Needed 300 times a year: the end plate of a robot's suction neck, to which the suction cup is screwed, and through which all the air is drawn. Above, it is joined airtight to an 80 mm square steel tube with 4 mm walls; below, the cup's flat roof, 12 mm thick, has a central 24 mm port and four clearance holes for M8 × 20 screws at ±24 mm, put in from inside the cup. Two hose fittings with 14 mm hexagons stand on the same roof at (57, −14) and (−57, 14), beside this plate, and the joint holds up a 35 kg sack.

I need a ledge round the tube for a fillet weld, yet the hose fittings limit how far it may go: their hexagons begin about 49 mm from the centre. A 92 mm square leaves 6 mm of ledge on each side of the tube and nearly 3 mm to the fittings.

The screws come from below, and nobody can hold a nut inside the closed tube, so the plate itself is tapped. After the cup's 12 mm roof, an M8 × 20 has 8 mm left, one full diameter. At 10 mm thick the plate takes that without the tip standing out into the duct, and stays stiff enough to keep the joint flat after welding.

The 24 mm port matches the cup's, so there is no step in the air's way. S235 welds readily to the tube. The outline, with 14 mm corner radii, and the port are laser-cut; the plate is then tapped, tumbled, welded and painted with the neck.

CAD program (CadQuery, mm):

```python
"""Neck foot."""

import cadquery as cq

NECK_FOOT = 92
NECK_T = 10
CUP_SPOTS, SUCTION_PORT = [(24, 24), (-24, 24), (-24, -24), (24, -24)], 24
NECK_THREADS = 8

result = (
    cq.Workplane("XY")
    .rect(NECK_FOOT, NECK_FOOT)
    .extrude(NECK_T)
    .edges("|Z")
    .fillet(14)
    .faces(">Z")
    .workplane(origin=(0, 0, NECK_T))
    .hole(SUCTION_PORT)
    .pushPoints(CUP_SPOTS)
    .hole(NECK_THREADS)
)
```
